A small cylinder with its rod pointing down moves this block 10 mm, to put a stop between a carriage and a fixed plate. Make 250 a year.

Datum: rod axis y = 0; raised rod end z = 0; plate face x = 0, with the carriage on the −x side.

- Rod: 6 mm, axis at x = −5, M3 thread in its end. It must take no side load.
- Lowered, the block takes 245 N from an 8 mm bumper at y = −12.8, z = −16.7, and passes it to the plate. Behind the bumper the plate has a spot face, 9 mm across and 1 mm deep.
- Raised, it clears the bumper. The carriage then comes to x = −3.5 wherever y is below −6.
- The plate has a slot for guidance, 5.1 mm wide and 22 mm high, centred at y = −2.5, z = −12.2.
- Two sensors look into the slot from y = 0.3, at z = −5.7 and −18.7. Each must detect one end of the stroke.
- Dry air, no grease.

Only 3.5 mm is free between carriage and plate, so the part that enters there is a tongue 2 mm thick. With 0.1 mm behind it, the carriage passes the raised tongue by 1.4 mm. The tongue is 13 mm long and 9.5 mm high, and it bridges the spot face from side to side. The thicker body stays beside the carriage, beyond its end.

To spare the rod, the block floats. A 5 mm hole surrounds a 4 mm shoulder screw, giving 0.5 mm each way, and a seat 8 mm across and 3.7 mm deep takes the screw's head. The block meets the plate after 0.1 mm, long before the screw touches.

A key 5 mm wide, 6 mm high and 6.5 mm long runs in the slot and stops rotation. It is also the sensors' flag: being shorter than their 13 mm spacing, it marks one end at a time.

Milling from 6061 in separate set-ups for key and tongue leaves both roots sharp. Hard anodising protects the dry sliding faces.

The model, in build123d:

```python
"""Stop block. The axes point as in the brief, but x = 0 is on the rod's axis, 5 from the plate's face,
and z = 0 is on the block's top, 0.7 below the raised rod's end: a 0.5 washer and 0.2 of play lie between.
The tongue and the key both lie at the block's -y side."""

from math import radians, tan
from types import SimpleNamespace as Sizes
from build123d import *

AXIS_HEIGHT = 36.5
EDGE = 0.4  # chamfer on the two upright edges at the key's end
LEAD = 0.3  # lead-in at the mouth of a hole
DRILL_POINT = 0.5 / tan(radians(59))  # height of a 118 degree point, in diameters
END_X = 35
SMALL_AT = (30, 42.5)
BLOCK_X, BLOCK_Y, BLOCK_H = 25, (37.5, 53), 9.5
BLOCK_PLAY = 0.1  # behind the block and round its key
SHOULDER = Sizes(d=4, long=6, head=(7, 3), key=2.5, thread=5)
BLOCK_HOLE, BLOCK_SEAT_D, BLOCK_LIFT = 5, 8, 0.2
BLOCK_SEAT_DEPTH = BLOCK_H + BLOCK_LIFT - SHOULDER.long
TONGUE_T, TONGUE_END, KEY_W, KEY_L, KEY_H = 2, 24.5, 5, 6.5, 6
PLUG_W = 14.4
SLEEVE_L = 24


class Revolved(BasePartObject):
    """A solid of revolution about Z, from a half section of (radius, z)."""

    def __init__(self, section, mode=Mode.ADD):
        corners = [(r, 0, z) for k, (r, z) in enumerate(section) if (r, z) != section[k - 1]]
        super().__init__(Solid.revolve(Face(Wire.make_polygon(corners)), 360, Axis.Z), mode=mode)


class Drilled(Revolved):
    """A hole down from the face, with a lead-in; point: it ends in the drill's cone."""

    def __init__(self, d, depth, lead=LEAD, point=False):
        tip = depth + point * DRILL_POINT * d
        super().__init__([(0, 0), (d / 2 + lead, 0), (d / 2, -lead), (d / 2, -depth), (0, -tip)], Mode.SUBTRACT)


def facing(origin, way):
    """A work plane on a face, which looks the given way."""
    return Plane(origin, z_dir=way)


def block_plan():
    """Faces of the stop block, measured from the small cylinder's axis."""
    x, y = SMALL_AT
    back = END_X - BLOCK_PLAY - x
    return Sizes(front=BLOCK_X - x, back=back, tongue=back - TONGUE_T, key=back + KEY_L, tip=TONGUE_END - y,
                 near=BLOCK_Y[0] - y, far=BLOCK_Y[1] - y, key_side=BLOCK_Y[0] + KEY_W - y)


def at(x, y, z):
    return [x, y, z + AXIS_HEIGHT]


def point(place, x=0, y=0, z=0):
    return list((place * Pos(x, y, z)).position)


def way(place, x=0, y=0, z=0):
    return list((place * Pos(x, y, z)).position - place.position)


PLUG = Plane((162, 80, PLUG_W / 2), x_dir=(-1, 0, 0), z_dir=(0, 1, 0)).location
BUNDLE = [(at(83, -6, -22.5), (0.6, -0.6, -0.6)), (at(96, -17, -30), (0.9, -0.45, -0.2)), (at(118, -16, -30.5), (1, 0.3, 0)),
          (at(146, 2, -30.5), (0.7, 0.7, 0)), (at(160, 30, -30), (0.2, 1, 0.02)), (point(PLUG, z=-SLEEVE_L - 2.5), (0, 1, 0))]
STATIONS = [Plane(place, x_dir=Vector(heading).cross(Vector(0, 0, 1)), z_dir=heading).location for place, heading in BUNDLE]


def lead(d, finish, start, run, lie):
    """A lead from its sensor, through the points of its own run, then along the bundle at its lie there."""
    bundle = [["frame", point(station, *lie), way(station, z=1)] for station in STATIONS]
    end = ["frame", point(STATIONS[-1], *lie, 8), way(PLUG, z=1)]
    return {"d": d, "finish": finish, "through": [["frame", *start], *[["frame", at(*p), list(heading)] for p, heading in run], *bundle, end]}


b = block_plan()
with BuildPart() as block:
    with BuildSketch():
        Polygon((b.front, b.near), (b.tongue, b.near), (b.tongue, b.tip), (b.back, b.tip), (b.back, b.far), (b.front, b.far), align=None)
    extrude(amount=-BLOCK_H)
    with BuildSketch(Plane.YZ.offset(b.back)):
        with Locations((b.near, -BLOCK_H)):
            Rectangle(KEY_W, KEY_H, align=Align.MIN)
    extrude(amount=KEY_L)
    chamfer(block.faces().sort_by(Axis.X)[-1].edges().filter_by(Axis.Z), EDGE)
    with Locations(facing((0, 0, -BLOCK_H), (0, 0, -1))):
        Drilled(BLOCK_HOLE, BLOCK_H)
        Drilled(BLOCK_SEAT_D, BLOCK_SEAT_DEPTH)

result = block.part
```
